We need 2,000 spindles a year for a small propeller motor. Each joins the rotor's aluminium bell to two ball bearings.

Measure from the lower bearing's bottom face, z = 0, upward. The bearings have 3 mm bores, made 0 to 0.008 mm under size, and fill z 0 to 3 and z 8.5 to 11.5. The bell's bore is 2.98 mm, from z 11.7 to a shoulder at z 16.5. Below z 0 there is an open hole 7.5 mm across and 6 mm deep, reached from underneath; a 0.2 mm shim, 4.2 mm across, lies there against the lower inner ring. Its thickness is picked for each motor to set the end play. The hole is in the frame, and the motor is put together before it is screwed down over it.

The propeller pulls the bell up with 5 N, and the rotor must not rise more than 0.15 mm. Quick flips put up to 0.22 N m of bending into the spindle just above the upper bearing, at 18,100 rpm. The inner rings must not creep on it. The motor gets damp.

Bending governs: 220 N mm on a 3 mm round is 83 MPa, reversing as the rotor turns. The fits govern the surface. Stainless 420 can be hardened for both and resists damp. I turn the ends and the groove, harden the piece, then grind the diameter to h5, so that it is a firm press in the bell. In the bearings h5 runs from 0.008 mm tight to 0.004 mm loose, and a loose ring would creep, so both inner rings must also be fixed to the spindle with retaining compound.

The spindle is 18.7 mm long, from z -2.2 to the bell's shoulder at 16.5. To stop it rising, a groove 2.3 mm in diameter and 0.7 mm wide takes a standard E-clip under the shim. With a 0.6 mm clip and the 0.2 mm shim, its place leaves 0.15 mm of end play. That is all that is allowed, so where tolerances add to it, a thicker shim must take up the excess. The 5 N pull puts only about 1 MPa on the groove's 4.2 mm² core. The clip is 6 mm across and clears the 7.5 mm hole. It is pushed on from the side, for which the hole has no room, so it goes on before the motor is mounted. Chamfers of 0.3 mm lead both ends in.

CAD program (CadQuery, mm):

```python
"""Motor shaft."""

import cadquery as cq

SHAFT_D = 3
SHAFT_FROM = -2.2
SHAFT_TO = 16.5
SHIM_T = 0.2
END_PLAY = 0.15
CLIP_GROOVE_D = 2.3
CLIP_GROOVE_W = 0.7
CLIP_T = 0.6
CLIP_GROOVE_Z = -SHIM_T - END_PLAY - CLIP_T
LEAD_IN = 0.3


def turned(profile):
    """The solid that a half section (radius, z) sweeps about z."""
    return cq.Workplane("XZ").polyline(profile).close().revolve(360, (0, 0), (0, 1))


r, groove, c, low = SHAFT_D / 2, CLIP_GROOVE_D / 2, LEAD_IN, CLIP_GROOVE_Z
result = turned([(0, SHAFT_FROM), (r - c, SHAFT_FROM), (r, SHAFT_FROM + c), (r, low), (groove, low), (groove, low + CLIP_GROOVE_W), (r, low + CLIP_GROOVE_W),
                 (r, SHAFT_TO - c), (r - c, SHAFT_TO), (0, SHAFT_TO)])
```
